Design the moving table of a linear axis. Datum: its middle, x across, y away from the motor, z from the axis's foot.

Four guide blocks, 34 wide and 58.2 long overall, sit at x ±35.5, y -31.3 and 38.3. Their tops are at z 53.5, each with M4 threads on a 26 mm square. Each takes grease through its top, on its centre line, 24.1 mm from its middle toward the other pair; the top lies 0.1 mm lower there. The ball nut lies at z 44: body 28 x 40, flange 48 with flats 40, 10 thick, six M5 on a 38 circle at 45, 90, 135, 225, 270 and 315° from +x toward +z. Its grease port opens in the flange's bearing face, on the same circle at 112.5°. Flange and 5 mm screw heads may stand 9 mm out of the motor end. The screw's bearings set the nut's position.

A fixed cover fills x ±54 from z 77 to 86. Frame walls reach z 61.5 outside x ±56.5. Between the rails the frame has a channel, x ±25, with its floor at z 10. Two buffers at each end, x ±31.5, z 60, stop the table and can give 9 mm. The customer's switches sense a 6 x 3 magnet in each side of the table, from wall slots at z 56.8, or a flag on M2.5 threads. Payload bolts on at z 89.5, x ±61: M5 at y ±30 and ±55, a 6 H7 pin at y 0.

Load: 8090 N down. Grease comes from the sides. 3,000 a year.

The payload sits above a fixed cover, so the table reaches round it with two upright ribs, 9.5 mm wide. That shape is constant along y: I extrude it in 6063-T6, saw it to 135 mm, which covers all four blocks, then mill and anodise it.

The plate is 21 mm thick. Half the load, 4045 N, acts 25.5 mm outside the block's centre; across the inner row of screw holes this gives about 13 MPa.

A keel between the blocks holds the nut. Its seat is 28.6 mm, so the nut can settle where the screw wants it. A 6 mm pocket sinks the flange, leaving 9 mm of flange and heads outside. Only the right blocks get a shoulder, 3 mm high; the left ones follow their rail.

Block seats, shoulder and keel are milled first, as datum for the rest. Drilled galleries take grease from three side threads to the blocks and the nut.

The part in FreeCAD (millimetres):

```python
"""Carriage."""

import math
import FreeCAD as App
import Part
from FreeCAD import Vector

AXIS_Z = 44
CARRIAGE_L = 135
END_GAP = 18.5
OVERRUN = 0.5  # free travel past each end of the stroke
CRUSH = 9  # the buffers can give so much at either end before metal meets metal
SIDES = (-1, 1)
PITCH = {2.5: 0.45, 4: 0.7, 5: 0.8, 6: 1.0, 8: 1.0, 12: 1.0}  # M8 and M12 are fine threads
CLEARANCE = {4: 4.5, 5: 5.5}
RAIL_X = 35.5
RAIL_SEAT_Z = 29.5
BLOCK_YS = (-31.3, 38.3)  # from the carriage's middle; the front blocks stand behind the nut's flange
BLOCK_W, BLOCK_H, BLOCK_L = 34, 24, 39.2
BLOCK_HOLES = 26
RETURN_CAP_DROP = 0.1  # below the block's top
PORT_OFFSET = BLOCK_L / 2 + 4.5  # from a block's middle to the grease port of its return cap
PORT_YS = (BLOCK_YS[0] + PORT_OFFSET, BLOCK_YS[1] - PORT_OFFSET)
O_RING_BORE, O_RING_CORD = 3, 1
O_RING_SEAT_D, O_RING_ROOM = O_RING_BORE + 2 * O_RING_CORD, 0.8
NUT_D, NUT_L = 28, 40
FLANGE_FLATS = 40
FLANGE_T = 10
FLANGE_PCD = 38
NUT_HOLES = [(FLANGE_PCD / 2 * math.cos(math.radians(a)), FLANGE_PCD / 2 * math.sin(math.radians(a))) for a in (45, 90, 135, 225, 270, 315)]
NUT_THREAD, NUT_HEAD_H = 12, 5
NUT_PORT_ANGLE = 112.5
NUT_PORT_WAY = (math.cos(math.radians(NUT_PORT_ANGLE)), math.sin(math.radians(NUT_PORT_ANGLE)))
NUT_PORT = tuple(FLANGE_PCD / 2 * k for k in NUT_PORT_WAY)
RIB_INNER_X, RIB_OUTER_X, RIB_UNDER_Z, RIB_TOP_Z = 56, 65.5, 63.5, 89.5
RIB_CORNER_R, RIB_CHAMFER = 2.2, 0.4
PLATE_X, PLATE_TOP_Z = 54, 74.5
PLATE_UNDER_Z = RAIL_SEAT_Z + BLOCK_H
KEEL_X, KEEL_Z, KEEL_CHAMFER = 17.8, 20, 9
DATUM_X, DATUM_H = RAIL_X - BLOCK_W / 2, 3  # the right blocks lie against this shoulder; the left ones have none, and follow their rail
KEEL_BORE_D = 26.5
NUT_SEAT_D, NUT_SEAT_DEPTH = NUT_D + 0.6, NUT_L + 1  # the play lets the nut take its place from the screw's bearings
FLANGE_POCKET_W, FLANGE_SINK = FLANGE_FLATS + 2, FLANGE_T + NUT_HEAD_H + CRUSH + OVERRUN - END_GAP  # leaves the buffers their crush
NUT_Y = FLANGE_SINK - CARRIAGE_L / 2
PAYLOAD_X, PAYLOAD_YS, PAYLOAD_THREAD = 61, (-55, -30, 30, 55), 10  # payload interface: eight M5, two bores 6 H7
LOCATING_D, LOCATING_DEPTH = 6, 8
BLOCK_SCREWS = [(sx * RAIL_X + dx * BLOCK_HOLES / 2, y + dy * BLOCK_HOLES / 2) for sx in SIDES for dx in SIDES for y in BLOCK_YS for dy in SIDES]
BLOCK_SCREW_Z, BLOCK_BORE_D = PLATE_UNDER_Z + 15, 7.5
NIPPLE_Z, NUT_NIPPLE_Y, NIPPLE_THREAD = 69.3, -35, 7
NIPPLES = [(1, 0), (-1, 0), (-1, NUT_NIPPLE_Y)]  # side, y
FLAG_Y, FLAG_Z, FLAG_THREAD = 13, 71.5, 5
GALLERY_X, GALLERY_Z, GALLERY_DEPTH = 38.5, 66.5, CARRIAGE_L / 2 - PORT_YS[0]  # drilled from the far end with the plug's core drill
PLUG_D = 8
PLUG_THREAD = 11
PORT_D, PORT_SEAT_DEPTH = 2.5, O_RING_ROOM - RETURN_CAP_DROP
NUT_FEED_D, NUT_FEED_DEPTH, NUT_FEED_RISE = 3, 28, 10  # rises by so many degrees from the flange's port to the third nipple's way
NUT_FEED_AT = Vector(NUT_PORT[0], NUT_Y + O_RING_ROOM, AXIS_Z + NUT_PORT[1])
NUT_FEED_WAY = Vector(0, math.cos(math.radians(NUT_FEED_RISE)), math.sin(math.radians(NUT_FEED_RISE)))
MAGNET_Z = 58.3
MAGNET_SEAT_D, MAGNET_SEAT_DEPTH = 6.1, 3.2


def rounding(before, corner, after):
    """Start, middle and end of the arc at a corner (x, z, radius); a sharp corner is one point."""
    at, radius = Vector(corner[0], 0, corner[1]), corner[2] if len(corner) > 2 else 0
    if not radius:
        return [at]
    back = (Vector(before[0], 0, before[1]) - at).normalize()
    ahead = (Vector(after[0], 0, after[1]) - at).normalize()
    half = math.acos(back.dot(ahead)) / 2
    reach = radius / math.tan(half)
    return [at + back * reach, at + (back + ahead).normalize() * (radius / math.sin(half) - radius), at + ahead * reach]


def outline(corners):
    """A face in the XZ plane from corners (x, z) or (x, z, radius)."""
    turns = [rounding(corners[k - 1], c, corners[(k + 1) % len(corners)]) for k, c in enumerate(corners)]
    edges = []
    for last, turn in zip(turns[-1:] + turns, turns):
        edges.append(Part.LineSegment(last[-1], turn[0]).toShape())
        if len(turn) == 3:
            edges.append(Part.Arc(*turn).toShape())
    return Part.Face(Part.Wire(edges))


def turned(points):
    """A solid of revolution about z from its (radius, z) corners."""
    return outline(points).revolve(Vector(0, 0, 0), Vector(0, 0, 1), 360)


def point_of(d):
    """Length of a 118 degree drill's point."""
    return d / 2 / math.tan(math.radians(59))


def drilled(d, depth):
    """Cutter for a blind hole that runs from z = 0 down."""
    return turned([(0, 0), (d / 2, 0), (d / 2, -depth), (0, -depth - point_of(d))])


def pilot_of(d):
    """The drill before a reamer."""
    return round(d - 0.2, 1)


def reamed(d, depth):
    """Cutter for a blind reamed hole with its lead-in; the drill goes 1 deeper."""
    pilot = pilot_of(d)
    return turned([(0, 0), (d / 2 + 0.3, 0), (d / 2, -0.3), (d / 2, -depth), (pilot / 2, -depth), (pilot / 2, -depth - 1), (0, -depth - 1 - point_of(pilot))])


def core_depth(d, thread):
    """Depth of the core hole for a thread of that length."""
    return thread + 3 * PITCH[d]


def tapped(d, thread, depth=None):
    """Cutter for a blind tapped hole with its core hole and lead-in."""
    core, depth = d - PITCH[d], depth or core_depth(d, thread)
    return turned([(0, 0), (d / 2 + 0.15, 0), (d / 2, -0.15), (d / 2, -thread), (core / 2, -thread), (core / 2, -depth), (0, -depth - point_of(core))])


def facing(at, normal):
    """The place on a face whose z points out of the metal."""
    return App.Placement(Vector(at), App.Rotation(Vector(0, 0, 1), Vector(normal))).toMatrix()


def carriage_corners():
    """The extruded section."""
    keel = [(KEEL_X - KEEL_CHAMFER, KEEL_Z, 0), (KEEL_X, KEEL_Z + KEEL_CHAMFER, 0)]
    shoulder = [(KEEL_X, PLATE_UNDER_Z - DATUM_H, 0), (DATUM_X, PLATE_UNDER_Z - DATUM_H, 0), (DATUM_X, PLATE_UNDER_Z, 0)]
    wing = [(PLATE_X, PLATE_UNDER_Z, 0), (PLATE_X, RIB_UNDER_Z, 0.5), (RIB_OUTER_X, RIB_UNDER_Z, 0.5), (RIB_OUTER_X, RIB_TOP_Z, 0), (RIB_INNER_X, RIB_TOP_Z, 0), (RIB_INNER_X, PLATE_TOP_Z, 1)]
    left = [*keel, (KEEL_X, PLATE_UNDER_Z, 0), *wing]
    return [*keel, *shoulder, *wing, *[(-x, z, radius) for x, z, radius in reversed(left)]]


def grease_way_depth(y):
    """From the rib's side to a guide's gallery, or to just past the nut's feed."""
    return RIB_OUTER_X - (abs(NUT_PORT[0]) - NUT_FEED_D / 2 if y == NUT_NIPPLE_Y else GALLERY_X)


half, seat = CARRIAGE_L / 2, NUT_SEAT_D / 2
carriage = outline(carriage_corners()).translated(Vector(0, -half, 0)).extrude(Vector(0, CARRIAGE_L, 0))
block = Part.makeBox(2 * RIB_OUTER_X, CARRIAGE_L, RIB_TOP_Z, Vector(-RIB_OUTER_X, -half, 0))
block = block.makeFillet(RIB_CORNER_R, [e for e in block.Edges if e.BoundBox.ZLength > RIB_TOP_Z / 2])
carriage = carriage.common(block)
carriage = carriage.makeChamfer(RIB_CHAMFER, [e for e in carriage.Edges if e.CenterOfMass.z > RIB_TOP_Z - 0.001])
carriage = carriage.cut(Part.makeCylinder(KEEL_BORE_D / 2, CARRIAGE_L, Vector(0, -half, AXIS_Z), Vector(0, 1, 0)))

# Payload threads and locating bores
cutters = [tapped(5, PAYLOAD_THREAD).translated(Vector(s * PAYLOAD_X, y, RIB_TOP_Z)) for s in SIDES for y in PAYLOAD_YS]
cutters += [reamed(LOCATING_D, LOCATING_DEPTH).translated(Vector(s * PAYLOAD_X, 0, RIB_TOP_Z)) for s in SIDES]
carriage = carriage.cut(cutters)

# Screws into the guide blocks
for x, y in BLOCK_SCREWS:
    carriage = carriage.cut(Part.makeCylinder(CLEARANCE[4] / 2, PLATE_TOP_Z - PLATE_UNDER_Z, Vector(x, y, PLATE_UNDER_Z)))
    carriage = carriage.cut(Part.makeCylinder(BLOCK_BORE_D / 2, PLATE_TOP_Z - BLOCK_SCREW_Z, Vector(x, y, BLOCK_SCREW_Z)))

# Pocket, seat and threads for the ball nut
carriage = carriage.cut(Part.makeBox(FLANGE_POCKET_W, FLANGE_SINK, RIB_TOP_Z, Vector(-FLANGE_POCKET_W / 2, -half, 0)))
nut_seat = turned([(0, 0), (seat + 0.5, 0), (seat, -0.5), (seat, -NUT_SEAT_DEPTH), (0, -NUT_SEAT_DEPTH)])
carriage = carriage.cut(nut_seat.transformed(facing((0, NUT_Y, AXIS_Z), (0, -1, 0))))
for x, z in NUT_HOLES:
    carriage = carriage.cut(tapped(5, NUT_THREAD).transformed(facing((x, NUT_Y, AXIS_Z + z), (0, -1, 0))))

# Grease ways from the nipples to the galleries, the blocks and the nut, with the seats of their O-rings
for side, y in NIPPLES:
    way = tapped(6, NIPPLE_THREAD, grease_way_depth(y))
    carriage = carriage.cut(way.transformed(facing((side * RIB_OUTER_X, y, NIPPLE_Z), (side, 0, 0))))
for s in SIDES:
    gallery = tapped(PLUG_D, PLUG_THREAD, GALLERY_DEPTH)
    carriage = carriage.cut(gallery.transformed(facing((s * GALLERY_X, half, GALLERY_Z), (0, 1, 0))))
    for y in PORT_YS:
        port = drilled(PORT_D, GALLERY_Z - PLATE_UNDER_Z)
        carriage = carriage.cut(port.transformed(facing((s * RAIL_X, y, PLATE_UNDER_Z), (0, 0, -1))))
        carriage = carriage.cut(Part.makeCylinder(O_RING_SEAT_D / 2, PORT_SEAT_DEPTH, Vector(s * RAIL_X, y, PLATE_UNDER_Z)))
carriage = carriage.cut(Part.makeCylinder(O_RING_SEAT_D / 2, O_RING_ROOM, NUT_FEED_AT, Vector(0, -1, 0)))
nut_feed = drilled(NUT_FEED_D, NUT_FEED_DEPTH + 1)
carriage = carriage.cut(nut_feed.transformed(facing(NUT_FEED_AT - NUT_FEED_WAY, NUT_FEED_WAY * -1)))

# Threads for a switch flag, and the magnets' seats
for s in SIDES:
    for end in SIDES:
        carriage = carriage.cut(tapped(2.5, FLAG_THREAD).transformed(facing((s * RIB_OUTER_X, end * FLAG_Y, FLAG_Z), (s, 0, 0))))
    magnet_seat = drilled(MAGNET_SEAT_D, MAGNET_SEAT_DEPTH)
    carriage = carriage.cut(magnet_seat.transformed(facing((s * PLATE_X, 0, MAGNET_Z), (s, 0, 0))))

result = carriage
Part.show(result)
```
